Two of these form the removable fork at the end of a mechanical forearm. Measured from the forearm's pivot, each is bolted to a 25 mm square tube that ends at 525 mm and has 6.6 mm holes for M6 bolts at 387 and 500 mm, each with a spacer inside that keeps the bolt from crushing the tube's 1.2 mm walls; a 25 mm square cross rung joins the pair at 660 mm, with the rails 189 mm apart. Nothing may reach beyond 750 mm, for the floor's sake. The rung carries a 2 kg prop and, if the fork is blocked, 91 N from the wearer's full strength. Joints must not rattle, use is dry, and eight a year are needed.

A larger tube slipped over the smaller one makes a joint without brackets. S235 tube of 30 × 30 × 2 mm has a 26 mm bore, so it slides on with 1 mm of play. To remove that play, each 6.6 mm bolt hole is opened to 12.5 mm in one wall. The M6 washers pass through, bear on the inner tube and draw it against the opposite wall.

The rail runs from 366 to 720 mm, 354 mm in all. It overlaps the inner tube by 159 mm, and the bolts are 113 mm apart. If one rail took all 91 N, the moment at the outer bolt would be 91 × 0.16 = 14.5 N m, about 11 MPa even beside the large hole. Beyond the rung's centre line, 60 mm of open tube forms the fork's ends. The tube is sawn, drilled, welded to the rung and blackened.

The model, in build123d:

```python
"""Tip rail. Z = 0 is the forearm's pivot, and the rail lies below it, so distances from the pivot are negative here."""

from build123d import *

SMALL, LARGE = 25, 30
WALL = {SMALL: 1.2, LARGE: 2}
CORNER = {SMALL: 2, LARGE: 3}
HEAVY_WALL, HEAVY_CORNER = 3, 3.5  # of a thicker small tube, which this part does not use
M6_HOLE = 6.6
WASHER_HOLE = 12.5  # lets M6 washers through a large tube's wall, to bear on the small tube in it
TIP_START, TIP_END = -366, -720
TIP_BOLTS = (-387, -500)


def wall_and_corner(size, heavy):
    return (HEAVY_WALL, HEAVY_CORNER) if heavy else (WALL[size], CORNER[size])


def tube_section(size, z, heavy=False):
    """The section of a square tube that runs along Z."""
    wall, corner = wall_and_corner(size, heavy)
    with BuildSketch(Plane.XY.offset(z)) as section:
        RectangleRounded(size, size, corner)
        RectangleRounded(size - 2 * wall, size - 2 * wall, corner - wall, mode=Mode.SUBTRACT)
    return section.sketch


def on_back(size, *heights, side=1):
    """Places on a tube's +Y face (side = -1: its -Y face), looking out."""
    return [Plane((0, side * size / 2, z), z_dir=(0, side, 0)).location for z in heights]


with BuildPart() as tube:
    extrude(tube_section(LARGE, TIP_START), amount=TIP_END - TIP_START)
    with Locations(on_back(LARGE, *TIP_BOLTS, side=-1)):
        Hole(M6_HOLE / 2)
        Hole(WASHER_HOLE / 2, LARGE / 2)

result = tube.part
```
